Inside each track loop of a 13 kg robot, one tray below and the same tray upside down above carry the belt's slide rail; the lower one also holds a 0.79 kg battery. Take x from the tray's middle, y outward from the hull's side plate and z from the face under which the rail lies, in mm. The side plate has M3 threads at x 0 and ±45, z 10. The rail takes M3 screws at x ±48, y 26 and 50, and a battery guide two more at x −19, same y. A side cover's catches, 12 wide, hook in at x ±35, y 75. A retaining bar's tongue, 1.5 x 10, enters the end at x 65, y 90 to 91.5, z 22. The cover leaves x ±66.5 and y 93.5. At worst the robot balances on one rail, 130 N at y 38. The undersides of the two trays' floors face away from each other, 73.4 apart. Make 400 a year.

The tray is a shelf that hangs from one side only, so it needs depth more than thickness. Bent 1.5 mm 5052 gives that cheaply: three bends, all with a 1.5 mm inside radius that this alloy takes without cracking.

Two end walls 36.4 mm high run out from the side plate and stiffen the floor. A lip 15.5 mm high takes the three screws. With 130 N acting 38 mm out, the moment is 4.9 N m. The walls' tops press on the side plate while the screws pull 26 mm lower, about 190 N in all, or 63 N each.

The rail's four holes are 4.2 mm for clinch nuts, since 1.5 mm of sheet holds too little thread. The guide's screws pass plain holes. Slots of 13 x 4 mm catch the cover, and one of 1.8 x 10.4 mm in the end wall takes the bar's tongue. Upside down some openings stay unused, but one piece does for all four places.

CAD program (build123d, mm):

```python
"""Tray. y is 0 at the side plate's outer face and negative outward, so the brief's y changes its sign here."""

from collections import namedtuple
from build123d import *

Holes = namedtuple("Holes", "points along d depth kind sink blind", defaults=("clear", 0, False))
PITCH = {2: 0.4, 3: 0.5, 4: 0.7, 5: 0.8}  # metric coarse threads
CLEAR = {2: 2.4, 3: 3.4, 4: 4.5}
SINK = {3: 6.8, 4: 9.0}  # for ISO 10642 heads
UP = (0, 0, 1)
DOWN = (0, 0, -1)
LEFT = (0, -1, 0)
PAIR = (-1, 1)
STAND, HANG = (Align.CENTER, Align.CENTER, Align.MIN), (Align.CENTER, Align.CENTER, Align.MAX)
CLINCH = {3: (4.2, 6.3, 1.5), 4: (5.4, 7.9, 2)}  # self-clinching nuts: hole, body, height
CLINCH_HOLE = CLINCH[3][0]
HULL_Y = 48
TRAY_X, TRAY_T, TRAY_W, TRAY_H, TRAY_LIP, TRAY_LIP_X = 65.5, 1.5, 93.2, 36.4, 15.5, 59
TRAY_SCREW_X, TRAY_SCREW_H = (-45, 0, 45), 10
RAIL_Y = 86
RAIL_SCREWS = [(x, RAIL_Y + s * 12) for x in (-48, 48) for s in PAIR]
GUIDE_SCREWS = [(-19, RAIL_Y + s * 12) for s in PAIR]
CATCH_X = 35
CATCH_Y = 123
CATCH_SLOT = (13, 4)
BATTERY_END = 138
BAR_Z = 22
BAR_T = 1.5
BAR_TONGUE = 10
BAR_SLOT = (BAR_T + 0.3, BAR_TONGUE + 0.4)


def mouths(holes):
    """Where each hole enters, with z pointing out of the metal."""
    return [Plane(p, z_dir=-Vector(holes.along)).location for p in holes.points]


def drill(*groups):
    """Cuts groups of holes from the part being built."""
    for holes in groups:
        with Locations(*mouths(holes)):
            Cylinder(holes.d / 2, holes.depth, align=HANG, mode=Mode.SUBTRACT)
            if holes.blind and holes.kind == "tap":
                Cylinder((holes.d - PITCH[holes.d]) / 2, holes.depth + 3 * PITCH[holes.d], align=HANG, mode=Mode.SUBTRACT)
            if holes.sink:
                Cone(holes.d / 2, holes.sink / 2, (holes.sink - holes.d) / 2, align=HANG, mode=Mode.SUBTRACT)


def plain(points, along, d, depth, sunk=False):
    """Clearance holes for screws of size d."""
    return Holes(points, along, CLEAR[d], depth, "clear", SINK[d] if sunk else 0)


def upright(y):
    """A plane for side views (x, z) at y; it extrudes toward -y."""
    return Plane.XZ.offset(-y)


def across(x):
    """A plane for views (y, z) at x; it extrudes toward +x."""
    return Plane.YZ.offset(x)


def folded(plane, thickness, *line):
    """The section of a bent sheet along its middle line; every inside radius is one thickness."""
    with BuildSketch(plane) as sketch:
        with BuildLine():
            FilletPolyline(*line, radius=1.5 * thickness)
        trace(line_width=thickness)
    return sketch.sketch


def in_tray(points, z):
    """Points given by x and the distance from the robot's centre plane, which lies HULL_Y inside the side plate's outer face, in a tray, which runs outward along -y."""
    return [(x, HULL_Y - y, z) for x, y in points]


RAIL_NUTS = Holes(in_tray(RAIL_SCREWS, TRAY_T), DOWN, CLINCH_HOLE, TRAY_T)
CATCH_SLOTS = in_tray([(s * CATCH_X, CATCH_Y - CATCH_SLOT[1] / 2) for s in PAIR], 0)
TRAY_HOLES = plain(in_tray(GUIDE_SCREWS, 0), UP, 3, TRAY_T)
BAR_Y = HULL_Y - BATTERY_END
BAR_SLOT_Y = BAR_Y - BAR_T + BAR_SLOT[0] / 2

mid = TRAY_T / 2
with BuildPart() as tray:
    extrude(folded(upright(-2 * TRAY_T), TRAY_T, (mid - TRAY_X, TRAY_H), (mid - TRAY_X, mid), (TRAY_X - mid, mid), (TRAY_X - mid, TRAY_H)), TRAY_W - 2 * TRAY_T, LEFT)
    extrude(folded(across(0), TRAY_T, (-10, mid), (-mid, mid), (-mid, TRAY_LIP)), TRAY_LIP_X, both=True)
    with Locations(*[(s * (TRAY_X - mid), 0, 2 * TRAY_T) for s in PAIR]):  # the walls reach to the side plate
        Box(TRAY_T, 2 * TRAY_T, TRAY_H - 2 * TRAY_T, align=(Align.CENTER, Align.MAX, Align.MIN))
    with Locations(*CATCH_SLOTS):
        Box(*CATCH_SLOT, TRAY_T, align=STAND, mode=Mode.SUBTRACT)
    with Locations((TRAY_X - mid, BAR_SLOT_Y, BAR_Z)):
        Box(TRAY_T, *BAR_SLOT, mode=Mode.SUBTRACT)
    drill(RAIL_NUTS, TRAY_HOLES, plain([(x, 0, TRAY_SCREW_H) for x in TRAY_SCREW_X], LEFT, 3, TRAY_T))

result = tray.part
```
